200,000 a year: a live contact that joins one pin of each of two mains sockets, indoors, at up to 10 A in total.

Take the seat, a flat plastic floor, as height 0, and the midpoint between the two pins as the origin along the strip. Pins of 4.0 to 4.8 mm come down at ±20.5 and end 5 above the seat. A moving shutter passes overhead, so stay below 13.8.

Plastic posts, 3.6 across, press down on the strip at −12.3 and 28.7; each ends in a 1.8 pin that goes on into the floor. Other posts stand alongside, which leaves 6.5 of width for the flat part. At the end, a slot in the 2 thick floor, 5.6 wide, from 30.8 to 33.2, lets a standard 4.8 × 0.5 push-on tab through to its connector below. The strip must keep its grip through years of plugging.

The strip has to be spring, conductor and terminal at once, so it is phosphor bronze, 0.5 thick, nickel plated, stamped and bent from one blank.

At each pin two jaws, 6 wide, rise from the flat part and lean towards each other. They stand 2.9 apart at a crest 10.7 above the seat, so even a 4.0 pin spreads them. Their tips flare out to catch the pin and end at about 13.4, under the shutter. Notches beside the jaws' roots relieve the bends. The grip is to be tested.

The flat part is 6 wide. At the notches 3 × 0.5 = 1.5 mm² remains, or 6.7 A/mm² at 10 A, over a length of only 1 mm each. Two 2.0 holes fit over the 1.8 pins, so the posts locate and hold the strip without fasteners.

The tab turns down through the floor and ends 10 below the seat, with a detent hole. Its inside bend is three thicknesses.

The model, in CadQuery:

```python
"""Contact strip."""

import cadquery as cq

FLANGE_T = 2
SOCKET_PITCH = 41
RECESS_H = 17.5
RECESS_Z = FLANGE_T - RECESS_H
COVER_Z = RECESS_Z - 24
TAB_END_Z = RECESS_Z - 34
STRIP_T = 0.5
STRIP_W = 6
TAB_W = 4.8
TIP_R = 1.2
DETENT = (1.4, 3.4)
BEND, TAB_BEND = 2, 3  # inside radii in thicknesses; the tabs are bent along the strip's grain
JAW, JAW_W = [(0, STRIP_T / 2), (3.3, STRIP_T / 2), (1.65, 11), (3.4, 13.2)], 6  # corners of a jaw's middle line: root, knee, crest, tip; then its width
HOLD_Y = 8.2
HOLD_D = 2
CONTACT_Y = (-26, 30.8)
CONTACT_TAB_Y = 32.6
SOCKET_Y = (-SOCKET_PITCH / 2, SOCKET_PITCH / 2)


def upright(y, side):
    """The upright plane through (0, y) whose x points to the side, 1 or -1."""
    return cq.Plane(origin=(0, y, 0), xDir=(side, 0, 0), normal=(0, -side, 0))


def strip(points, plane, width, t, bend=BEND):
    """A strip, t thick, along a middle line that sets out along the plane's x. Its tip is rounded."""
    path = cq.Wire.makePolygon([plane.toWorldCoords(p) for p in points]).fillet((bend + 0.5) * t)
    start = cq.Plane(origin=plane.toWorldCoords(points[0]), xDir=plane.zDir, normal=plane.xDir)
    x, y = points[-1]
    corners = [plane.toWorldCoords((x, y, w)).toTuple() for w in (-width / 2, width / 2)]
    return (
        cq.Workplane(start)
        .rect(width, t)
        .sweep(path)
        .edges(cq.NearestToPointSelector(corners[0]) + cq.NearestToPointSelector(corners[1]))
        .fillet(TIP_R)
    )


def push_on_tab(line, t):
    """A tab that is bent down at the end of a strip, with the hole that its receptacle's detent drops into."""
    y, z = line[-1]
    hole = (
        cq.Workplane("XZ", origin=(0, y + t, z + DETENT[1]))
        .circle(DETENT[0] / 2)
        .extrude(2 * t)
    )
    return strip(line, cq.Plane.named("YZ"), TAB_W, t, TAB_BEND).cut(hole)


def contact_tab():
    return [(CONTACT_TAB_Y - 2.5, STRIP_T / 2), (CONTACT_TAB_Y, STRIP_T / 2), (CONTACT_TAB_Y, TAB_END_Z - COVER_Z)]


def contact_plate():
    """The part of a contact strip that stays flat, relieved beside the jaws."""
    reliefs = (
        cq.Workplane("XY")
        .rarray(STRIP_W, SOCKET_PITCH, 2, 2)
        .rect(3, JAW_W + 2)
        .extrude(STRIP_T)
        .edges("|Z")
        .fillet(0.3)
    )
    return (
        cq.Workplane("XY")
        .pushPoints([(0, sum(CONTACT_Y) / 2)])
        .rect(STRIP_W, CONTACT_Y[1] - CONTACT_Y[0])
        .extrude(STRIP_T)
        .edges("|Z")
        .fillet(0.5)
        .cut(reliefs)
        .pushPoints([(0, y + HOLD_Y) for y in SOCKET_Y])
        .circle(HOLD_D / 2)
        .cutBlind(STRIP_T)
    )


part = contact_plate()
for y in SOCKET_Y:
    for side in (1, -1):
        part = part.union(strip(JAW, upright(y, side), JAW_W, STRIP_T))
part = part.union(push_on_tab(contact_tab(), STRIP_T))

result = part
```
